- Takes an M2.5 screw that holds a muscle's mount on the outside of a thin forearm splint. There are seven in each splint, 280 a year.
- Datum: the shell's inner face. The PETG wall is 2.5 mm thick, with a 4.0 mm hole, and the inner face is hollow, with a radius of roughly 45 mm.
- The screw comes from outside and ends 0.7 mm past the inner face.
- The mount must clamp on the shell itself, so nothing may stand out of the outer face.
- Toward the arm there is 1.5 mm of room under the padding.
- Load: about 25 N of pull and 50 N across the screw.
- No spanner can reach it once the splint is padded.

Nobody can hold this nut, so it has to hold itself. It has a knurled barrel, 4.05 mm across before knurling, which the screw draws into the 4.0 mm hole. The knurl bites into the plastic and stops it turning. Brass C360 cuts cleanly, and the whole nut is turned, knurled, tapped and parted in one chucking.

The barrel is 2.4 mm high in a 2.5 mm wall. It ends 0.1 mm below the outer face, so the mount clamps on the shell.

A 7 mm flange takes the pull on the inside. It is 1 mm thick, and its shell side slopes back by 0.5 mm toward the rim, so that it seats near the hole instead of rocking on its edge in the hollow face. The thread runs through barrel and flange, 3.4 mm in all.

The model, in build123d:

```python
"""Flange nut. Its low flange lies toward the arm, under z = 0; its screw draws the knurled barrel into the shell."""

from build123d import *

NUT_D, NUT_T, NUT_RIM, NUT_HOLE, NUT_H = 7, 1.0, 0.5, 4, 2.4  # flange nut in the forearm shell
NUT_BARREL = NUT_HOLE + 0.05
CHAMFER = 0.3  # on the barrel's outer end, which enters the hole first
SCREW_D = 2.5

with BuildPart() as nut:
    with BuildSketch(Plane.XZ):
        r = NUT_BARREL / 2
        Polygon((SCREW_D / 2, -NUT_T), (NUT_D / 2, -NUT_T), (NUT_D / 2, NUT_RIM - NUT_T), (r, 0), (r, NUT_H - CHAMFER), (r - CHAMFER, NUT_H), (SCREW_D / 2, NUT_H), align=None)
    revolve(axis=Axis.Z)

result = nut.part
```
